A cover is wanted for the top of a microscope's focus slide. The slide is a hollow aluminium profile that stands upright behind the stage. Water spilt on the stage, up to 20 ml, could run down its inside toward the mains supply below.

Measure x back from the optical axis and heights from the slide's top face. The face spans x = 70 to 105, y = ±26, then y = ±7 to x = 113. The hollow opens in it from x = 82.8 to 98, y = ±21. In front, a stage plate fixed to the slide ends at x = 79. The moving stage passes 7.5 mm above the face. A 4 mm stop screw lands at x = 110 and must strike bare metal.

The cover travels with the slide and carries nothing. It is never taken off, and it may meet 70% ethanol. Make 3,000 a year.

Keeping water out of a 15 x 42 mm hole takes no more than a flat lid with enough rim to seal. It is 1 mm aluminium sheet, cut by laser and anodised, and glued down, since nobody has to open it again. Screws would need room in a rim that is 5 mm wide at the sides, and would add holes to seal.

The lid measures 22.5 x 50 mm. It overlaps the hole by 4 mm at the sides and back and by 3.2 mm in front, and that band takes the glue. The front edge stays 0.5 mm behind the stage plate. The rear edge ends at x = 102, so the stop screw meets the slide itself and glue cannot shift the height of the stop. Above the lid 6.5 mm remain to the moving stage. The corners have a 2 mm radius.

The model, in build123d:

```python
"""Slide cap."""

from build123d import *

def both(half):
    """A closed outline from the half with a positive second coordinate."""
    return [*half, *((u, -v, *r) for u, v, *r in reversed(half))]


def outline(points):
    """A face through corners (u, v) or (u, v, radius)."""
    face = Face(Wire.make_polygon([p[:2] for p in points]))
    for u, v, *radius in points:
        if radius:
            face = face.fillet_2d(radius[0], [face.vertices().sort_by_distance((u, v, 0))[0]])
    return face if face.normal_at().Z > 0 else -face


def prism(points, axis, a, b):
    """An outline in the two other axes, extruded from a to b along "x", "y" or "z"."""
    plane = {"x": Plane.YZ.offset(a), "y": Plane.XZ.offset(-b), "z": Plane.XY.offset(a)}[axis]
    return Solid.extrude(plane * outline(points), plane.z_dir * (b - a))


def spun(points):
    """A solid of revolution about z from a closed (diameter, z) section."""
    return Solid.revolve(Plane.XZ * outline([(d / 2, *rest) for d, *rest in points]), 360, Axis.Z)


def cut(*tools):
    add(list(tools), mode=Mode.SUBTRACT)


def drill(holes):
    """Cuts holes in the piece that is being built; blind ones end in the drill's point."""
    tools = []
    for h in holes:
        core, deep = h.d - h.pitch, h.depth + 2 * h.pitch
        mouth = [(h.sink, -1), (h.sink, 0), (h.d, (h.sink - h.d) / 2)] if h.sink else [(h.d, -1)]
        end = [(core, h.depth), (core, deep)] * bool(h.pitch) + [(0, deep + 0.3 * core)] if h.blind else [(0, h.depth)]
        tools.append(Plane(h.at, z_dir=h.along).location * spun([(0, -1), *mouth, (h.d, h.depth), *end]))
    if tools:
        cut(*tools)


SLIDE_CAP, CAP_T = both([(79.5, 25, 2), (102, 25, 2)]), 1  # keeps spills out of the hollow slide
points = SLIDE_CAP
axis = "z"
a = 0
b = CAP_T
holes = ()

with BuildPart() as piece:
    add(prism(points, axis, a, b))
    drill(holes)

result = piece.part
```
